Once the fibres are laid, this cover shuts an aluminium case that slides in and out of a test instrument, and completes its electrical screen. The case's rim is 200 x 84 mm. Measured from the middle of its front edge, M3 threads lie at x = 25.5 and 189.5, y = ±38. A fibre tray ends 0.3 mm below the rim, and loose 0.9 mm fibre must not spring out of it. A plate is screwed flat against the case's front end and rises 5.1 mm above the rim; nothing may hold it off. The instrument has guide ribs 1.8 mm thick, 1.6 mm above the rim, at y = ±33.5, which must not rub. 3,000 a year are needed.

Only 1.6 mm is free under the guide ribs, so the cover is a flat sheet without flanges or beads. At 1 mm thick it leaves 0.6 mm of air; 1.5 mm would leave 0.1 mm and risk rubbing. The flat underside lies 0.3 mm over the tray, too little for a 0.9 mm fibre to slip out.

I use 5052-H32 aluminium, which continues the case's screen, and laser cut it, since there is nothing to form.

It is 199.8 mm long for a 200 mm rim, flush at the rear. The missing 0.2 mm is at the front, so the front plate seats on the case and not on the lid's edge. Four 3.4 mm holes give the M3 screws 0.2 mm a side. Their pan heads, 5.6 mm wide and 2.4 mm high, stand higher than the ribs' lower edges, but pass 0.8 mm outside the ribs.

The part in CadQuery (millimetres):

```python
"""Module lid. The middle of the case's front edge is at x = -129.5, y = 0; the lid's underside, on the rim, is z = 0."""

import cadquery as cq

SIDES = (1, -1)
CLEAR = 3.4
MOUTH_X = -129.5
CASE = (200, 84, 23)
LID_T = 1
CASE_X = MOUTH_X + CASE[0] / 2
LID_SCREWS = [(x, 38 * s) for x in (-104, 60) for s in SIDES]


lid = (
    cq.Workplane("XY", origin=(CASE_X + 0.1, 0, 0))
    .box(CASE[0] - 0.2, CASE[1], LID_T, centered=(True, True, False))
    .edges("|Z")
    .fillet(3)
    .faces(">Z")
    .workplane(origin=(0, 0, 0))
    .pushPoints(LID_SCREWS)
    .hole(CLEAR)
)

result = lid
```
